We need the part that holds six shielded RJ45 jacks in a cabling box and connects their shells to the tray. Datum: x from the middle, y rearward from the joint in the double port wall, z up from the mounting surface.

Jacks sit at 17.5 pitch, lower edges at z 14.3. Each snaps into an opening 14.7 x 19.4 that starts at that edge; hook and latch lie at y 7.0, shoulders at y 8.8.

Above is the tray's bare flange, underside z 42.3, reaching to y 10. Two M3 x 5 countersunk screws come down through it at x ±35, y 6.4, to z 38.5. The cover's tabs swing in the space under the flange beyond x ±41, down to z 37. On the floor, lips 12 long at x ±35 leave a slot from y 15 to 17, between z 1.2 and 4.2. The part slides in along x.

Plugs push with 30 N and may pull with 75 N at z 21.3, at any port. Yearly need: 2,000.

The jack's grip, 7.0 to 8.8, allows a panel of 1.8 at most. I use 1.5 galvanised DX51D with its front at y 7.15, which leaves 0.15 on each side. It stays unpainted, because the shells earth through it.

The 14.7 openings leave webs of 2.8, and 2.9 at the ends. Under 75 N at an outer port, two webs alone, levered 7 mm above the opening's lower edge, see about 245 MPa. In 1.2 sheet they would see about 385. The grade guarantees no yield point, and a soft coil may yield below 245, so this wants a test. If the webs stay bent, the sheet must be S280GD, which guarantees 280.

Below the openings the plate steps back to a leg in the floor slot, with 0.25 of play each way and 0.8 above the floor. The step also stiffens the lower edge. Above z 36.8 only a neck 50 wide rises to the flange; with pads ending at x ±40 it leaves the cover's tabs free.

Tapped collars give the screws 2.8 mm of thread. Turret punch and press brake make it all.

The model, in FreeCAD:

```python
"""Keystone frame."""

import FreeCAD as App
import Part
from FreeCAD import Vector

HEIGHT = 43.5
T = 1.2
BEND_R = 1
OUTER_R = BEND_R + T
PORTS, PITCH = 6, 17.5
PORT_X = [(i - (PORTS - 1) / 2) * PITCH for i in range(PORTS)]
FLANGE_Y = 10
SCREW_X = 35
SCREW_Y = 6.4
SCREW_D = 3
GUIDE_Y = 16
JACK_Z = 14.3
HOOK_Y = 8.2
SEAT_H = 19.4
FRAME_T, FRAME_R, FRAME_W, FRAME_TOP = 1.5, 1.2, 108, 36.8
FRAME_Y = HOOK_Y - T + 0.15
KEYSTONE_W, KEYSTONE_H = 14.7, SEAT_H
NECK_W, PAD_W, COLLAR_H = 50, 10, 1.3  # top flange and screw pads
KNEE_Z, TOE_Z = 7.2, 2  # the frame steps back to a leg that hangs in the guides, clear of the floor
SIDES = (-1, 1)

top = HEIGHT - T
back = FRAME_Y + FRAME_T
leg = GUIDE_Y + FRAME_T / 2
bend = FRAME_R + FRAME_T  # outer radius of the frame's bends


def bent_sheet(corners, width):
    """Extrude (y, z, radius) corners evenly about x = 0 and round the bends."""
    points = [Vector(-width / 2, y, z) for y, z, r in corners]
    face = Part.Face(Part.makePolygon(points + points[:1]))
    sheet = face.extrude(Vector(width, 0, 0))
    for y, z, r in corners:
        if r:
            middle = Vector(0, y, z)
            edges = [e for e in sheet.Edges if e.CenterOfMass.isEqual(middle, 1e-5)]
            sheet = sheet.makeFillet(r, edges)
    return sheet


plate = bent_sheet(
    [
        (leg, TOE_Z, 0),
        (leg, KNEE_Z, bend),
        (back, KNEE_Z, FRAME_R),
        (back, FRAME_TOP, 0),
        (FRAME_Y, FRAME_TOP, 0),
        (FRAME_Y, KNEE_Z - FRAME_T, bend),
        (leg - FRAME_T, KNEE_Z - FRAME_T, FRAME_R),
        (leg - FRAME_T, TOE_Z, 0),
    ],
    FRAME_W,
)
neck = bent_sheet(
    [
        (back, FRAME_TOP, 0),
        (back, top, bend),
        (OUTER_R, top, 0),
        (OUTER_R, top - FRAME_T, 0),
        (FRAME_Y, top - FRAME_T, FRAME_R),
        (FRAME_Y, FRAME_TOP, 0),
    ],
    NECK_W,
)

# the flange's two pads reach back over the plate, under the screws
flange = Part.makeBox(
    2 * SCREW_X,
    FRAME_Y - FRAME_R - OUTER_R,
    FRAME_T,
    Vector(-SCREW_X, OUTER_R, top - FRAME_T),
)
pads = [
    Part.makeBox(
        PAD_W,
        FLANGE_Y - OUTER_R,
        FRAME_T,
        Vector(s * SCREW_X - PAD_W / 2, OUTER_R, top - FRAME_T),
    )
    for s in SIDES
]

collar_z = top - FRAME_T - COLLAR_H
screws = [Vector(s * SCREW_X, SCREW_Y, collar_z) for s in SIDES]
collars = [
    Part.makeCylinder((SCREW_D + FRAME_T) / 2, FRAME_T + COLLAR_H, p) for p in screws
]
holes = [Part.makeCylinder(SCREW_D / 2, FRAME_T + COLLAR_H, p) for p in screws]
windows = [
    Part.makeBox(
        KEYSTONE_W, FRAME_T, KEYSTONE_H, Vector(x - KEYSTONE_W / 2, FRAME_Y, JACK_Z)
    )
    for x in PORT_X
]

result = (
    plate.multiFuse([neck, flange] + pads + collars)
    .cut(holes + windows)
    .removeSplitter()
)
Part.show(result)
```
